The rotor of a vacuum pump is soft C45 steel, yet each end runs in a needle bearing and a lip seal. This ring gives the journal its running surface.

- Journal: 30.03 mm in diameter and 36 mm long, ending at the face of the rotor's drum. The ring must not creep on it.
- Needles run directly on the ring, on a fitted diameter of 35 mm. Their bearing lies 0.55 to 20.55 mm from that face.
- The seal's lip, also for 35 mm, runs about 30.5 mm from the face. At assembly the ring's free end is pushed through it, and the lip must not be cut.
- Load: 1.4 kN for each bearing at 1,430 rpm, in oil at about 84 °C.
- Two rings for each pump, so 2,400 a year.

Needles would indent soft C45, so a separate ring of 100Cr6 takes them at 60 HRC and the long rotor needs no hardening. The ring is turned with stock, hardened and ground.

Its 30 mm bore is 0.03 mm smaller than the journal. That grip puts at most 210,000 × 0.03 / 30 = 210 MPa into the ring. Heating it by 120 K opens the bore by 0.000012 × 30 × 120 = 0.043 mm, enough to slide it on. A 0.5 mm chamfer in the bore helps it start.

The outside is ground to 34.97 mm, because the ring swells to 35 mm as it shrinks onto the journal.

The last 3.5 mm taper to 32 mm, so the free end enters the seal below the lip's diameter and spreads it gradually. The full diameter reaches to 32.5 mm, 2 mm past the place where the lip runs.

The part in build123d (millimetres):

```python
"""Sleeve."""

from build123d import *

SLEEVE_D = 34.97
SLEEVE_BORE = 30
SLEEVE_L = 36
SLEEVE_NOSE_D, SLEEVE_NOSE_L = 32, 3.5  # lead-in for a 35 mm lip seal, DIN 3760


def turned(*outline):
    with BuildPart() as body:
        with BuildSketch(Plane.XZ):
            Polygon(*outline, align=None)
        revolve(axis=Axis.Z)
    return body.part


a, b = SLEEVE_BORE / 2, SLEEVE_D / 2

result = turned((a + 0.5, 0), (b, 0), (b, SLEEVE_L - SLEEVE_NOSE_L), (SLEEVE_NOSE_D / 2, SLEEVE_L), (a, SLEEVE_L), (a, 0.5))
```
